Rain must stay out of a lantern's USB port, and the stopper mustn't get lost. Heights are from the table, radii from the lantern's axis.

The port's mouth is 12.25 x 9.25 mm with rounded corners, centred 10 up. It narrows slightly inward. The wall leans outward: radius 26.3 at 5.5 up and 29.9 at 14.5. This face is the floor of a groove 18 mm wide and 1.2 mm deep, which runs up the lantern from 1.5. The USB socket's face is at radius 16.

A 3 mm hole goes through the wall 23.3 up, from radius 32.9 to 30.1. Behind it, live parts begin at radius 19.4, and during assembly a part with a 4.4 mm slot slides down past whatever sticks through.

A notch in the foot, up to 9.5 mm wide and 4.3 high, gives a fingernail access from below. The port is opened at every charge, and the lantern must pass IPX4. Quantity: 100,000 a year.

A stopper that bends at every charge and seals on a moulded edge should be silicone. Stopper, strap and anchor are pressed as one piece, in a mould parted along the strap.

The stopper is hollow, so it gives way easily. Its bead measures 12.55 x 9.55 mm, 0.15 mm tight on each side of the port, and a tapered nose guides it in. A flap of 15 x 12 mm covers the mouth. Flap and 8 mm strap are 1.2 mm thick and fill the groove's depth, so nothing stands out to catch.

A tongue 7 mm wide reaches down to 1.7 mm above the table, where a fingernail gets behind it.

At the top a 3 mm stem goes through the hole and ends in a 4 mm barb, which also passes the 4.4 mm slot. Behind the barb is a thinner tail with a thick end, to pull it in by from inside. It stops at radius 21.2, clear of the live parts.

CAD program (CadQuery, mm):

```python
"""Port plug."""

from math import radians, sqrt, tan
import cadquery as cq

DRAFT = 0.6
LEAN = tan(radians(DRAFT))
CAGE_R, BOW_R, BOW_Z = 44.4, 215, 89
KNEE_Z = BOW_Z - BOW_R * LEAN
WALL = 3
GROOVE_DEEP = 1.2
PORT_W, PORT_H, PORT_Z = 12, 9, 10  # takes the 10.6 x 8.5 body of a USB micro-B plug
ANCHOR_Z, ANCHOR_D = 23.3, 3
TONGUE_W = 7
TONGUE_Z = 1.7
COLLAR_Z = 102.6


def cage_r(z, depth=0):
    """The cage's radius at height z, depth under its skin."""
    bow = sqrt(BOW_R**2 - (BOW_Z - min(z, KNEE_Z)) ** 2) - BOW_R
    return CAGE_R + bow + max(z - KNEE_Z, 0) * LEAN - depth


def barrel(depth, z0=-1, z1=COLLAR_Z):
    """The cage's outer shape, depth under its skin."""
    low, middle, knee, high = [(cage_r(z, depth), z) for z in (z0, KNEE_Z / 2, KNEE_Z, z1)]
    return (
        cq.Workplane("XZ")
        .moveTo(*low)
        .threePointArc(middle, knee)
        .lineTo(*high)
        .lineTo(0, z1)
        .lineTo(0, z0)
        .close()
        .revolve(360, (0, 0, 0), (0, 1, 0))
    )


def rounded(width, height, radius):
    """A rectangle with round corners."""
    return cq.Sketch().rect(width, height).vertices().fillet(radius)


def upright(sketch, z):
    """The sketch, centred at height z, extruded outward from the cage's axis."""
    return cq.Workplane("YZ", origin=(0, 0, z)).placeSketch(sketch).extrude(50)


inner = cage_r(ANCHOR_Z, WALL + 1) - 0.6
low, high = [cq.Vector(cage_r(z, GROOVE_DEEP), 0, z) for z in (PORT_Z - PORT_H / 2, PORT_Z + PORT_H / 2)]
slant = (high - low).Length / PORT_H

# hollow: a neck, a bead 0.15 tight in the port, and a tapered nose
sections = []
for deep, over in ((-0.8, 0), (0.8, 0), (1.2, 0.55), (1.5, 0.55), (2.7, -1)):
    plane = cq.Plane(
        origin=(low + high) * 0.5 - cq.Vector(deep, 0, 0),
        xDir=cq.Vector(0, 1, 0),
        normal=cq.Vector(0, 1, 0).cross(high - low),
    )
    sections.append(rounded(PORT_W + over, (PORT_H + over) * slant, 1.5 + over / 2).moved(plane.location))
stopper = (
    cq.Workplane("XY")
    .placeSketch(*sections)
    .loft(ruled=True)
    .cut(upright(rounded(PORT_W - 2.5, PORT_H - 2.5, 0.6), PORT_Z))
)

# anchor: stem, barb and a tail to pull it in by
anchor = (
    cq.Workplane("XY", origin=(0, 0, ANCHOR_Z))
    .polyline([
        (inner - 8.3, 0), (inner + 8, 0), (inner + 8, ANCHOR_D / 2), (inner, ANCHOR_D / 2), (inner, 2), (inner - 0.6, 2), (inner - 1.6, 1.3),
        (inner - 5.8, 1.3), (inner - 6.4, 2), (inner - 7.5, 2), (inner - 8.3, 1),
    ])
    .close()
    .revolve(360, (0, 0, 0), (1, 0, 0))
)

# flap, strap and tongue
strap = (
    cq.Workplane("YZ", origin=(0, 0, (PORT_Z + ANCHOR_Z) / 2))
    .slot2D(ANCHOR_Z - PORT_Z + 8, 8, 90)
    .extrude(50)
)
plug = (
    upright(rounded(PORT_W + 3, PORT_H + 3, 4), PORT_Z)
    .union(strap)
    .union(upright(rounded(TONGUE_W, PORT_H, 2), TONGUE_Z + PORT_H / 2))
    .cut(barrel(GROOVE_DEEP))
    .union(stopper)
    .union(anchor)
    .intersect(barrel(0))
)

result = plug
```
